- Job: raises the upper axes of a piezo stage at least 120 µm, parallel and without play. One half is fixed and the other moves.
- Datum: middle of the lower edge; x across, y up, z through the thickness.
- Fixed half: held from behind through a spacer by M2 screws at (±14.2, 10.1) and (±5, 18.2).
- Moving half: carries the next frame on seats at y 22, with M2 screws at x ±18.1, z ±2.5. Only these seats may touch it.
- Drive: stack 5 x 5 x 18 mm, 28 µm, 60 N/µm, with a 0.2 mm shim at each end that can be lapped. Solder joints stand 0.75 mm proud at mid-length. The ceramic wants at least 8 MPa of compression at rest, and never tension.
- Load: 15 N along any axis at y 43.7; 0.1 kg moves with it. Resonance at least 300 Hz.
- Knocks must not overbend it.
- Room: 40 mm wide; a floor lies 0.3 mm below the datum, and fixed rails at x ±17 to ±18 reach up to y 4.2. 300 a year, scanning for years.

The stack's 28 µm must grow more than fourfold, so it sits in a diamond of four links. A run of 8.69 mm over a rise of 1.1 mm gives an ideal gain of 7.9, or 221 µm. Elastic losses come off that. The frame's gap is 0.024 mm shorter than stack and shims, for an estimated 260 N of preload. A 15 N pull removes 15 x 7.9 = 119 N of it.

Four pairs of leaves guide the motion, in rows 15.6 mm apart. They are 0.2 mm thick at the ends and 0.525 mm between, so they bend mainly near their roots.

The frame is 17-4PH, 40 x 22 x 8 mm, milled and aged to H900. The 0.35 mm cuts are too narrow and deep for a cutter, so they are wire-cut last, each from a start hole. Link necks are 0.25 mm thick.

Horn tips meet the foot across 0.38 mm as a stop. On the way back the legs' toes meet the horns' tops, but across the bare cut they would do so too late: the preload lifts the moving half by about 0.13 mm, which opens that 0.35 mm cut to 0.48 mm, and the links would yield before it shuts. So a steel shim of 3.5 x 5 x 0.3 mm is glued on each horn's top once the stack is in, which leaves 0.18 mm. The pads stand 0.4 mm proud, so nothing else touches the next frame.

The part in CadQuery (millimetres):

```python
"""Lower frame. The Z frame: its core is screwed to the wall, and its pads carry the Y frame."""

import math
import cadquery as cq

SIZE = 40
EDGE = SIZE / 2
M2 = 2
PITCH = 5  # of the screws in the frames' joints
FRAME_T, LEG_Y, PAD_Y = 8, 5, 22
FOOT_X, FOOT_Y, FOOT_R = 16.3, 0, 1.6
ROW, HORN_TOP, END, WAIST = 4.6, 16.5, PAD_Y, 6.6
RISE, STOP, SQUEEZE = 1.1, 0.38, 0.024
LEAF, HINGE, NECK, LINK = 0.2, 0.25, 1.1, 1.2
PAD_H, PAD_THREAD = 0.4, 3.5
CUT, CUT_R, START_D = 0.35, 0.15, 0.8  # wire cut and its start holes
PAIR, SLOT, SLOT_R = 1.4, 1, 0.3  # over two guide leaves, and the least slot between their ends
LEAF_NECK = 2  # the ends of a ribbed leaf that stay thin
LEG_X, TOE_X, TOE_L = 16.3, 15.6, 1.2  # the toes stop the horns on their way back, against a 0.3 shim glued on each
POST_X, BOSS_X, TIP_X, TIP_W = 0.5, 1.2, 10.6, 1.2  # the lower leaves run from the foot's boss to the horns' tips
LINK_RAMP, LINK_R = 0.3, 0.35
LINK_Y, BRIDGE_X = 3.4, 12.1  # the links leave room for the stack's solder joints
HAUNCH = 4
LEG_HOLE_X, HORN_HOLE_X = 18.1, 14.2
HORN_SCREW, WAIST_SCREW = (HORN_HOLE_X, 10.1), (5, 18.2)  # hold the Z frame's core
CORE_HOLES = [(side * x, y) for side in (-1, 1) for x, y in (HORN_SCREW, WAIST_SCREW)]
PAD_HOLES = [(x, z) for x in (-LEG_HOLE_X, LEG_HOLE_X) for z in (-PITCH / 2, PITCH / 2)]
Z_ARROW = [(6.5, 0), (14.7, 0), (13.7, 0.8), (16.5, 0), (13.7, -0.8), (14.7, 0)]
ARROW_DEPTH = 0.1
STACK_L = 18
SHIM_T = 0.2  # with its glue line; lapped on the cured stack to suit the frame, which sets the preload


def flip_x(corners):
    return [(-x, *rest) for x, *rest in reversed(corners)]


def flip_y(corners):
    return [(x, -y, *rest) for x, y, *rest in reversed(corners)]


def profile(corners):
    """A face from corners (x, y) or (x, y, radius)."""
    points = [corner[:2] for corner in corners]
    sketch = cq.Sketch().polygon([*points, points[0]])
    for x, y, radius in (corner for corner in corners if len(corner) == 3):
        sketch = sketch.vertices(cq.selectors.NearestToPointSelector((x, y, 0))).fillet(radius).reset()
    return sketch


def link_flank(side):
    """Inner (-1) or outer (+1) flank of an amplifier link, from post to seat, about the stack's axis."""
    seat = STACK_L / 2 + SHIM_T - SQUEEZE / 2
    inner, outer = POST_X + NECK, seat - NECK
    stations = [(POST_X, HINGE), (inner, HINGE), (inner + LINK_RAMP, LINK), (outer - LINK_RAMP, LINK), (outer, HINGE), (seat, HINGE)]
    return [(x, LINK_Y + RISE * (seat - x) / (seat - POST_X) + side * t / 2, LINK_R) for x, t in stations]


def bridge_room():
    """Half the height of the room that the amplifier lies in."""
    return max(y for _, y, _ in link_flank(1)) + CUT


STACK_Y = ROW + PAIR + bridge_room()

# Both ends and the middle line of the lower and the upper pair.
LEAF_PAIRS = [(BOSS_X, TIP_X, ROW + PAIR / 2), (WAIST, TOE_X, END - PAD_H - PAIR / 2)]


def leaf_slot(start, end, y):
    """Parts two leaves, which are ribbed between their ends."""
    reach, flank = (end - start) / 2, PAIR / 2 - LEAF
    quarter = [(reach, flank, SLOT_R), (reach - LEAF_NECK, flank, SLOT_R), (reach - LEAF_NECK - SLOT_R, CUT / 2)]
    half = flip_y(quarter) + quarter
    return [(start + reach + u, y + v, *r) for u, v, *r in half + flip_x(half)]


def bridge_cut():
    """Frees two links and their seat from the core."""
    flank, room, bevel = link_flank(1), bridge_room(), BRIDGE_X - TIP_X
    seat_top = LINK_Y + HINGE / 2
    bridge = [(POST_X, room, CUT_R), *flank, (TIP_X, seat_top), (BRIDGE_X, seat_top - bevel)]
    core = [(BRIDGE_X + CUT, seat_top - bevel + CUT), (TIP_X, seat_top + 2 * CUT)]
    corners = [*bridge, *flip_y(bridge), (TIP_X, -room, CUT_R), *flip_y(core), *core, (TIP_X / 3, room)]
    return [(x, STACK_Y + y, *r) for x, y, *r in corners]


def knee():
    """Where a horn's flank turns in toward its tip."""
    return LEG_X - CUT, ROW + LEG_X - CUT - TIP_X - TIP_W


def horn_cut():
    """Frees a horn from foot and leg. Its tip and its top are the stops; over a low horn it opens into a window."""
    (x, y), floor, tip = knee(), ROW - STOP, TIP_X + TIP_W
    toe, leaf = HORN_TOP + CUT, END - PAD_H - PAIR
    haunch = min(HORN_TOP + HAUNCH, leaf - 2 * CUT)
    top = [(TOE_X - TOE_L, toe), (TOE_X, leaf), (WAIST, leaf), (WAIST, haunch), (BRIDGE_X, HORN_TOP)]
    return [(*corner, CUT_R) for corner in [(BOSS_X, ROW), (BOSS_X, floor), (tip + CUT_R, floor), (LEG_X, y - CUT), (LEG_X, toe),
                                            *top, (x, HORN_TOP), (x, y), (tip, ROW)]]


def wire_cuts():
    """The through cuts that free amplifier, leaves and core, and leave a pad on each leg"""
    seat = link_flank(-1) + flip_y(link_flank(-1))
    stack = [(x, STACK_Y + y, r) for x, y, r in seat + flip_x(seat)]
    relief = [(LEG_X, END - PAD_H, CUT_R), (LEG_X, END + 1)]
    right = [*[leaf_slot(*pair) for pair in LEAF_PAIRS], bridge_cut(), horn_cut()]
    return [relief + flip_x(relief), stack, *[side for cut in right for side in (cut, flip_x(cut))]]


def start_holes():
    """One for the wire in each closed cut"""
    right = [*[(end - SLOT, y) for _, end, y in LEAF_PAIRS], (TIP_X - SLOT, ROW + PAIR + SLOT), knee()]
    return [*flip_x(right), (0, STACK_Y), *right]


def frame_outline():
    half = [(FOOT_X, FOOT_Y), (FOOT_X, LEG_Y, FOOT_R), (EDGE, LEG_Y), (EDGE, END)]
    return half + flip_x(half)


def bottom():
    return cq.Workplane("XY", origin=(0, 0, -FRAME_T / 2))


frame = bottom().placeSketch(profile(frame_outline())).extrude(FRAME_T)
for cut in wire_cuts():
    frame = frame.cut(bottom().placeSketch(profile(cut)).extrude(FRAME_T))
for d, places in ((START_D, start_holes()), (M2, CORE_HOLES)):
    frame = frame.cut(bottom().pushPoints(places).circle(d / 2).extrude(FRAME_T))

for (y0, z0), (y1, z1) in zip(Z_ARROW, Z_ARROW[1:]):
    length = math.hypot(y1 - y0, z1 - z0)
    angle = math.degrees(math.atan2(z1 - z0, y1 - y0))
    groove = (
        cq.Workplane("YZ", origin=(EDGE, 0, 0))
        .center((y0 + y1) / 2, (z0 + z1) / 2)
        .slot2D(length + 2 * ARROW_DEPTH, 2 * ARROW_DEPTH, angle)
        .extrude(-ARROW_DEPTH)
    )
    frame = frame.cut(groove)

pad_holes = cq.Workplane("XZ", origin=(0, PAD_Y, 0)).pushPoints(PAD_HOLES).circle(M2 / 2).extrude(PAD_THREAD)

result = frame.cut(pad_holes)
```
